- Holds a ball bearing (6201: 32 mm outside, 10 mm wide) under the flat steel plate of an orbital shaker. A crank pin turns in the bearing.
- Datum: the plate's underside and the bearing's axis. The bearing's top face lies against the plate, which has a 27 mm hole there.
- Three M5 screws come down through the plate on a 43 mm circle, reaching 10 mm below it.
- Screw heads on a pulley turn underneath, 3.8 mm below the bearing's lower face. At another of the three cranks a fixed speed sensor stands under the edge of the cup's path, its top 3 mm below that face.
- The plate circles without turning, so the side load, up to 182 N, runs round the bearing's outer ring at 300 rpm. When a loaded tray is drawn out, the plate also lifts with up to 150 N; the cup must then hold it down to the bearing.
- Three per machine, 2,400 a year.

A load that runs round the outer ring would make a loose ring creep, so the seat must be tight: 31.98 mm for the 32 mm bearing. Turning gives that fit, and bore and shoulder are cut in one chucking from 6061 aluminium bar.

The seat is 10 mm deep, the bearing's own width, so the plate closes it and traps the ring. Below, a lip 2 mm thick and 2.5 mm wide reaches under the ring and carries the 150 N when the plate tries to lift. It leaves 1.8 mm over the screw heads that pass beneath, and 1 mm over the speed sensor, so the lip can't grow much thicker. A 0.5 mm lead-in starts the bearing straight.

The cup is 55 mm across. On the 43 mm screw circle this leaves 3 mm of metal between each 5 mm hole and the bearing, and 3.5 mm outside it. The three holes are tapped right through in a jig, so the screws engage over 10 mm. Outer edges are chamfered 0.5 mm.

The model, in build123d:

```python
"""Bearing cup. Origin: on the bearing's axis at its lower face, 10 mm below the plate's underside; z points up."""

from build123d import *

BEARING_D = 32
WIDE = 10
SEAT_D = BEARING_D - 0.02
LEAD_IN = 0.5
CAP_HOLE = 27
CUP_D = 55
CUP_LIP = 2
CUP_PCD = 43
ON_FACE = (Align.CENTER, Align.CENTER, Align.MIN)
CUP_HOLES = list(PolarLocations(CUP_PCD / 2, 3, 90))


def rod(d, low, high, at=(0, 0), mode=Mode.ADD):
    with Locations((*at, low)):
        Cylinder(d / 2, high - low, align=ON_FACE, mode=mode)


def seat(d, low, high, at=(0, 0)):
    """A bearing's bore, with a lead-in at its top."""
    rod(d, low, high, at, Mode.SUBTRACT)
    with Locations((*at, high - LEAD_IN)):
        Cone(d / 2, d / 2 + LEAD_IN, LEAD_IN, align=ON_FACE, mode=Mode.SUBTRACT)


def pierce(places, d, depth=5):
    with Locations(*places):
        Hole(d / 2, depth)


with BuildPart() as cup:
    rod(CUP_D, -CUP_LIP, WIDE)
    chamfer(cup.edges().filter_by(GeomType.CIRCLE), 0.5)
    seat(SEAT_D, 0, WIDE)
    Hole(CAP_HOLE / 2)
    pierce(CUP_HOLES, 5, WIDE)

result = cup.part
```
